- On top of a mower's cutting height knob sits a screw head, 7.6 mm across and 3.3 mm high. This part hides it and shows the setting.
- The knob's top is flat out to 26 mm radius and 2.5 mm thick. It has two through holes of 3.0 mm, 10 mm either side of the axis, on the line in which the setting is read.
- Scale marks start 29 mm from the axis, on a smoked, see-through lid about 15 mm above the knob's top.
- It turns with the knob, and is seldom or never taken off.
- Rain gets in; sunlight comes through the lid.
- 50,000 a year.

The setting is read through a dark lid, so the cap is moulded in bright orange ASA, which keeps its colour in sunlight. A round cap of 30 mm carries a pointer 6 mm wide that ends at 26 mm radius, the edge of the flat and just short of the marks.

The cap is 6.5 mm high with a 4.5 mm hollow, which clears the screw head by 1.2 mm and leaves a 2 mm roof and rim.

It holds without glue or screws. Two six-sided pins, 2.8 mm across flats where they enter the knob, have corners about 0.25 mm larger than the 3.0 mm holes. The corners bite and the flats leave room beside them, so the fit tolerates normal moulding scatter better than a round press pin. Chamfered ends lead them in. The pins are alike, so the cap also goes on back to front; the assembly fixture has to prevent that.

The part in CadQuery (millimetres):

```python
"""Knob cap. Covers the knob's screw and points at the marks. z = 0 is the ground under the mower; the knob's top, on which the cap sits, is at z = 208.5."""

import math
import cadquery as cq

THIN = 2.5
KNOB_Z = 206
KNOB_CAP = 30
KNOB_PINS = 10


def tan(degrees):
    return math.tan(math.radians(degrees))


def peg(at, d, length, draft):
    """A boss or a core pin: d across at its root, narrowing upward."""
    return cq.Workplane(obj=cq.Solid.makeCone(d / 2, d / 2 - length * tan(draft), length, cq.Vector(*at)))


def block(x, y, wide, long, z0, z1, r, draft):
    """A drafted block with rounded corners: the outline holds at z0 and narrows toward z1."""
    inset = (z1 - z0) * tan(draft)
    root = cq.Sketch().rect(wide, long).vertices().fillet(r)
    tip = cq.Sketch().rect(wide - 2 * inset, long - 2 * inset).vertices().fillet(r - inset)
    return (
        cq.Workplane("XY", origin=(x, y, z0))
        .placeSketch(root, tip.moved(cq.Location(cq.Vector(0, 0, z1 - z0))))
        .loft(ruled=True)
    )


def hexagon_pin(across, z0, z1, draft):
    """A six-sided pin: across its flats at z0, narrowing toward z1."""
    end = across - 2 * abs(z1 - z0) * tan(draft)
    return (
        cq.Workplane("XY", origin=(0, 0, z0))
        .polygon(6, 2 * across / math.sqrt(3))
        .workplane(offset=z1 - z0)
        .polygon(6, 2 * end / math.sqrt(3))
        .loft(ruled=True)
    )


seat = KNOB_Z + THIN
cap = (
    peg((0, 0, seat), KNOB_CAP, 6.5, draft=4)
    .faces(">Z").edges().fillet(1.5)
    .union(block(KNOB_CAP / 2 + 4, 0, 14, 6, seat, seat + 3, 2.8, 3))
    .cut(peg((0, 0, seat), KNOB_CAP - 4, 4.5, draft=4))
)

# six-sided pins, whose corners bite into the knob's round holes
pin = hexagon_pin(2.92, seat + 5, seat - 3.5, draft=0.5)
for x in (KNOB_PINS, -KNOB_PINS):
    cap = cap.union(pin.translate((x, 0, 0)))
cap = cap.faces("<Z").edges().chamfer(0.4)

result = cap
```
